A small ball bearing, 6 × 13 × 5, supports the free side of each pitch joint in a robot's leg. Your part holds its inner ring to the servo's back. Zero is the ring's outer end face.

Going inward: 5 mm of bearing, then the servo's shoulder with a 6.02 mm bore 1.6 mm deep, then an M3 thread. Going outward: the outer ring's housing has a lip 0.8 mm thick with an 11.5 mm hole, and beyond it a fork arm has a flared notch, open at the arm's end, with a round seat 10.3 mm across. Housing and fork turn about 100° each way; the inner ring must stand still, and nothing fixed may rub. The ring's outside is 8.2 mm.

About 80 N acts across the axis. Screw: M3 × 16. Thirty-six a year.

The inner ring has to be both centred and clamped, so the cap is a spigot with a shoulder, turned in one setting from 6061.

The spigot is 5.99 mm across and 6.3 mm long. It fills the bearing and goes 1.3 mm into the servo's bore, stopping 0.3 mm short of the bottom so that the shoulder clamps first. Past its 0.3 mm chamfer, 80 N bears there on 1 × 6 mm, about 13 MPa.

The shoulder is 8 mm across, so it presses on the 8.2 mm inner ring alone. It is 0.9 mm high, which keeps the 9.8 mm head that far off the turning outer ring and sets it 0.1 mm beyond the lip, whose hole clears it by 0.85 mm all round. The head keeps 0.25 mm from the round seat of the fork's notch, and more toward the open end.

A 3.2 mm hole passes the screw and leaves a 1.4 mm wall in the spigot.

The model, in CadQuery:

```python
"""Idler cap. z = 0 is the head's outer face, and z points inward, to the servo; the ring's outer end face, the brief's zero, is at z = 2.4."""

import cadquery as cq

BEARING_BORE = 6
RING_D = 8  # shoulders on the inner ring
IDLER_LIP = 0.8
CAP_D, CAP_T = 9.8, 1.5
CAP_STEP = IDLER_LIP + 0.1
CAP_SPIGOT_D, CAP_SPIGOT_L = BEARING_BORE - 0.01, 6.3
CAP_HOLE = 3.2
LEAD_IN = 0.3

cap = (
    cq.Workplane("XY")
    .circle(CAP_D / 2)
    .extrude(CAP_T)
    .faces(">Z")
    .workplane()
    .circle(RING_D / 2)
    .extrude(CAP_STEP)
    .faces(">Z")
    .workplane()
    .circle(CAP_SPIGOT_D / 2)
    .extrude(CAP_SPIGOT_L)
    .faces("<Z or >Z")
    .edges()
    .chamfer(LEAD_IN)
    .faces(">Z")
    .workplane()
    .hole(CAP_HOLE)
)

result = cap
```
